- Job: the turning member of a spring-applied holding brake. It carries a friction ring on each face and passes up to 65 N m to a toothed hub.
- Datum: shaft axis.
- Friction rings: 98 mm inside, 116 mm outside, bonded on and faced afterwards.
- Hub: 20 involute teeth, module 3, 30°, thinned by 0.2 mm; tips at 63 mm, roots at 55.8 mm diameter. The disc slides on it by about 0.1 mm each time the brake opens.
- Posts: three of 10 mm on a 128 mm circle stand round the disc and must never touch it in service.
- Clamping force: 1,500 N. Up to 3,000 rpm with the brake open.
- 12,000 a year.

The disc is flat, so it can be blanked. Outline and spline are cut at one stroke, which keeps the rim true to the teeth without a second set-up.

The teeth decide material and thickness. 65 N m at 30 mm radius is 2.2 kN. The disc's teeth reach in to 57 mm diameter and overlap the hub's by 3 mm; at 2.5 mm thick, twenty of them give 150 mm², or about 15 MPa. If only a third carry, it is 45 MPa, which C45 bears without the flanks hammering out.

The outside is 116 mm, level with the friction rings, so they are backed over their full width. The posts' inner sides lie on a 118 mm circle, which leaves 1 mm all round. The tooth gaps run out to 63.9 mm diameter, 0.45 mm beyond the hub's tips, so only the flanks touch and centre the disc.

CAD program (OpenSCAD, mm):

```openscad
// Brake disc.

$fn = 240;

DISC_D = 116;
DISC_T = 2.5;
HUB_TEETH = 20;
HUB_MODULE = 3;
HUB_ANGLE = 30;

SPLINE_R = HUB_TEETH * HUB_MODULE / 2;
BASE_R = SPLINE_R * cos(HUB_ANGLE);
FLANK_STEPS = 8;

function polar(radius, angle) = radius * [cos(angle), sin(angle)];

function involute(r) = sqrt(pow(r / BASE_R, 2) - 1) * 180 / PI - acos(BASE_R / r);

// Half of a tooth's angle at radius r
function half(r) = 90 / HUB_TEETH + involute(SPLINE_R) - involute(r);

// Twenty stub teeth with involute flanks.
module spline_outline(root, tip) {
    radii = [for (i = [0:FLANK_STEPS]) root + (tip - root) * i / FLANK_STEPS];
    polygon([
        for (k = [0:HUB_TEETH - 1])
            let (at = 360 * k / HUB_TEETH)
            for (side = [-1, 1], i = [0:FLANK_STEPS])
                let (r = radii[side < 0 ? i : FLANK_STEPS - i])
                polar(r, at + side * half(r))
    ]);
}

linear_extrude(DISC_T)
    difference() {
        circle(d = DISC_D);
        spline_outline(SPLINE_R - 0.5 * HUB_MODULE, SPLINE_R + 0.65 * HUB_MODULE);
    }
```
